After setting an actuator on its valve, the fitter has to lock the stem to the actuator's coupler, by hand and from one side. Please design the lock.

Measure from the stem axis, at mid-height of the stem's groove. The stem is 303 stainless, 9.95 mm across; the groove is 3.4 mm high and leaves a 6 mm neck. The coupler round it is 22 mm thick in the direction of insertion and has a 10.8 mm bore. A slot 13 mm wide and 3.4 mm high runs right through it, level with the groove. On either side is a through window, 12 mm high, which starts 11.5 mm from the axis and is 14 mm wide.

When the actuator lifts, the lock carries up to 4,500 N from the slot's floor to the shoulder above the groove. Downward thrust bypasses it. The stem must keep 0.4 mm of sideways freedom in the coupler. The lock must not shake out, and it must come off again for service. It sits in open, damp air. We build 3,000 valves a year, with one lock in each.

A flat clip does the whole job, so it is laser-cut from 3 mm hard strip in stainless spring steel 301. In the 3.4 mm slot and groove it slides in by hand.

Two prongs straddle the 6 mm neck with 0.1 mm a side. Each is 3 mm wide, which leaves 0.4 mm to the slot's flank. The arms stop the clip sooner, though, so they lie 0.3 mm from the windows' inner edges: across the prongs the stem moves freely by 0.1 + 0.3 = 0.4 mm, as it needs. With the arms at 0.2 mm it would have only 0.3 mm. The barbs' slopes start 0.1 mm behind the coupler; with the clip pushed home, they don't stop it before the arms do. Under 4,500 N the prongs shear at four sections: 4,500 / (4 × 3 × 3) = 125 N/mm². They press on the stem's shoulder with about 220 N/mm², close to the yield of 303 steel, so that has to be tested.

Two arms, 1.6 mm thick, pass through the windows, and their barbs catch 0.6 mm behind the coupler. A cut beside each root lengthens the arm to about 28 mm. Springing it by 0.6 mm then takes some 360 N/mm², which hard 301 stands many times.

The barbs have sloping backs, so a firm pull on the bail at the front releases the clip. Tapered prong tips help it find the groove.

The part in build123d (millimetres):

```python
"""Stem clip. A bail with two prongs, which lock the stem's groove in the coupler, and two sprung arms, whose barbs catch behind it.

The origin is on the stem axis at the clip's underside, 1.5 mm below mid-height of the groove; the clip goes in toward +x.
"""

from build123d import *

CLIP_T = 3
CAGE_W = 22
WINDOW_Y = 11.5
CLIP_BAIL, CLIP_TIP, PRONG_Y, ARM_T, ARM_TIP, ARM_GAP, BARB = -16, 22, (3.1, 6.1), 1.6, 17, 0.3, 0.6


def outline(points):
    """A face through the corners (x, y), or (x, y, radius) where one is rounded."""
    with BuildSketch() as face:
        with BuildLine():
            Polyline([p[:2] for p in points], close=True)
        make_face()
        for x, y, radius in (p for p in points if len(p) == 3):
            fillet(face.vertices().sort_by_distance((x, y, 0))[0], radius)
    return face.sketch


def both_sides(half):
    return half + [(x, -y, *rest) for x, y, *rest in reversed(half)]


face, (inner, outer), arm, barb = CAGE_W / 2 + 0.1, PRONG_Y, WINDOW_Y + ARM_GAP, WINDOW_Y - BARB
shoulder = arm - ARM_T
prong = [(CLIP_BAIL, inner, 1.5), (CLIP_TIP - 2, inner), (CLIP_TIP, inner + 0.8), (CLIP_TIP, outer - 0.8), (CLIP_TIP - 2, outer), (-face, outer), (-face, shoulder)]
# the barbs' slopes start behind the coupler, so that the arms can use their whole gap
spring = [(CLIP_BAIL, shoulder, 0.7), (CLIP_BAIL, arm, 0.7), (face, arm), (face + ARM_GAP + BARB, barb), (ARM_TIP, arm + 0.4), (ARM_TIP, arm + ARM_T)]
with BuildPart() as clip:
    with BuildSketch():
        add(outline(both_sides([*prong, *spring, (CLIP_BAIL - CLIP_T, arm + ARM_T, 3)])))
    extrude(amount=CLIP_T)

result = clip.part
```
